Design the core of a robot index finger's outer segment, 200 a year. From the middle joint's axis, with y toward the finger's back and z outward, it turns on a 2.5 mm pin through two flanged bushes (3.5 mm shank, 1.8 mm long, 0.4 mm flange) between cheeks 10 mm apart, and carries a fixed 2.5 mm pin, 8 mm long, at y = −3.9, z = 2.4 for a bar 2 mm thick that shares the space between the bushes with a spring coil about 4.7 mm long. A rubber pad bonds to its palm side, which runs at y = −5 and then bends 28° toward the palm about z = 21 on a 10 mm radius, for 23 mm more; a plastic back with a 3.8 mm peg, 13 mm past the bend, covers the other side. The tip must take 20 N, which puts 265 N on the bar.

The core has a thick root for the hinge and a thin tip between rubber and plastic. I mill it from 7075, whose strength suits thin eyes with pressed pins, and anodise it with the bores for pin and bushes plugged. A film of 10 µm would close the pin's bore by about as much, and a press of 15 µm already takes its eye to about 430 MPa.

At the joint the root is 9.1 mm wide, which with two bush flanges leaves 0.1 mm of play between the cheeks. A 5 mm slot makes room for bar and spring. It leaves two lugs of 2.05 mm, just enough for the 1.8 mm bushes. The bar's pin is pressed into the same lugs.

Beyond the joint the body is 12 mm wide, with a back rounded by 4 mm. Past the bend only a plate of 2.2 mm remains, so that the plastic back can give the fingertip its bulk without weight. At the plate's root 20 N × 23 mm ÷ 9.7 mm³ = 47 MPa.

A 4 mm hole takes the back's peg and places it while the bond sets. The tip's end is rounded in plan to suit the pad.

The model, in CadQuery:

```python
"""Index distal."""

import math
import cadquery as cq

PIN_PRESS = 2.485  # holds a pin by 15 um at most, which leaves the thinnest 7075 eye under 430 MPa
BUSH_D = 3.5
BUSH_FLANGE = 0.4
SIDE_PLAY = 0.05
LEAD_IN = 0.2
MIDDLE, LEVER = 23.5, 4.6
CHANNEL_W = 10
BACK_Y = 4
LUG_W = CHANNEL_W - 2 * (BUSH_FLANGE + SIDE_PLAY)
LEVER_ANGLE = 149
LUG_R = 2
DISTAL_W, DISTAL_BELLY, DISTAL_SHOULDER, DISTAL_ROUND, DISTAL_SLOT = 12, -5, 4.5, 4, 5
SLOT_END = ((4.5, 2.9), (-7, 5.7))
TIP_BEND = 28
TIP_BEND_R = 10
TIP_LENGTH = 23
TIP_PLATE = 2.2
TIP_PEG_Z = 13


def polar(radius, degrees, centre=(0, 0)):
    """A point (y, z) of the linkage's plane."""
    a = math.radians(degrees)
    return centre[0] + radius * math.cos(a), centre[1] + radius * math.sin(a)


bend = math.radians(TIP_BEND)
bend_corner = (DISTAL_BELLY, MIDDLE - (BACK_Y - DISTAL_BELLY) * math.tan(bend / 2))


def on_tip(y, z):
    """A point (y, z) given from the palm-side corner of the fixed bend, with z along the fingertip."""
    return (bend_corner[0] + y * math.cos(bend) - z * math.sin(bend),
            bend_corner[1] + y * math.sin(bend) + z * math.cos(bend))


half = DISTAL_W / 2

# side profile of the link and its bent fingertip
ledge = (MIDDLE - on_tip(TIP_PLATE, 0)[1]) / math.cos(bend)
ledge_corner = on_tip(TIP_PLATE, ledge)
body = (
    cq.Workplane("YZ", origin=(-half, 0, 0))
    .polyline([
        (BACK_Y, DISTAL_SHOULDER), (BACK_Y, MIDDLE), ledge_corner, on_tip(TIP_PLATE, TIP_LENGTH),
        on_tip(0, TIP_LENGTH), bend_corner, (DISTAL_BELLY, DISTAL_SHOULDER),
    ])
    .close()
    .extrude(DISTAL_W)
    .edges("|X").edges(cq.selectors.NearestToPointSelector((0, *ledge_corner))).fillet(2.1)
    .edges("|X").edges(cq.selectors.NearestToPointSelector((0, *bend_corner))).fillet(TIP_BEND_R)
)

# lug round the hinge and the lever pin
lever = polar(LEVER, LEVER_ANGLE)
lug_top = (DISTAL_BELLY + 0.5, 6)
dy, dz = lever[0] - lug_top[0], lever[1] - lug_top[1]
a1 = (math.degrees(math.atan2(dz, dy) - math.acos(-LUG_R / math.hypot(dy, dz)))) % 360
a2 = LEVER_ANGLE + 180 - math.degrees(math.acos((LUG_R - BACK_Y) / LEVER))
lug = (
    cq.Workplane("YZ", origin=(-LUG_W / 2, 0, 0))
    .moveTo(BACK_Y, 0)
    .lineTo(BACK_Y, 6)
    .lineTo(*lug_top)
    .lineTo(*polar(LUG_R, a1, lever))
    .threePointArc(polar(LUG_R, (a1 + a2) / 2, lever), polar(LUG_R, a2, lever))
    .lineTo(*polar(BACK_Y, a2))
    .threePointArc(polar(BACK_Y, (a2 + 360) / 2), (BACK_Y, 0))
    .close()
    .extrude(LUG_W)
)
body = body.union(lug)

# rounded back
plan = (
    cq.Workplane("XY")
    .box(DISTAL_W, BACK_Y + 30, 65, centered=(True, False, False))
    .translate((0, -30, -5))
    .edges("|Z and >Y").fillet(DISTAL_ROUND)
)
body = body.intersect(plan)

# rounded fingertip
tip = cq.Plane(origin=(0, *bend_corner), xDir=(1, 0, 0), normal=(0, -math.cos(bend), -math.sin(bend)))
tip_plan = (
    cq.Sketch()
    .polygon([(-half, -50), (half, -50), (half, TIP_LENGTH), (-half, TIP_LENGTH), (-half, -50)])
    .vertices(">Y")
    .fillet(half - 0.5)
)
body = body.intersect(cq.Workplane(tip).placeSketch(tip_plan).extrude(30, both=True))

# slot between the lugs
slot = (
    cq.Workplane("YZ", origin=(-DISTAL_SLOT / 2, 0, 0))
    .polyline([(5, -5), *SLOT_END, (-7, -5)])
    .close()
    .extrude(DISTAL_SLOT)
)
body = body.cut(slot)

# reamed cross bores with a lead-in, and the peg hole in the fingertip
lug_side = cq.Workplane("YZ", origin=(LUG_W / 2, 0, 0))
body = body.copyWorkplane(lug_side).pushPoints([(0, 0)]).cskHole(BUSH_D, BUSH_D + 2 * LEAD_IN, 90)
body = body.copyWorkplane(lug_side).pushPoints([lever]).cskHole(PIN_PRESS, PIN_PRESS + 2 * LEAD_IN, 90)
body = body.cut(cq.Workplane(tip).center(0, TIP_PEG_Z).circle(4 / 2).extrude(TIP_PLATE, both=True))

result = body
```
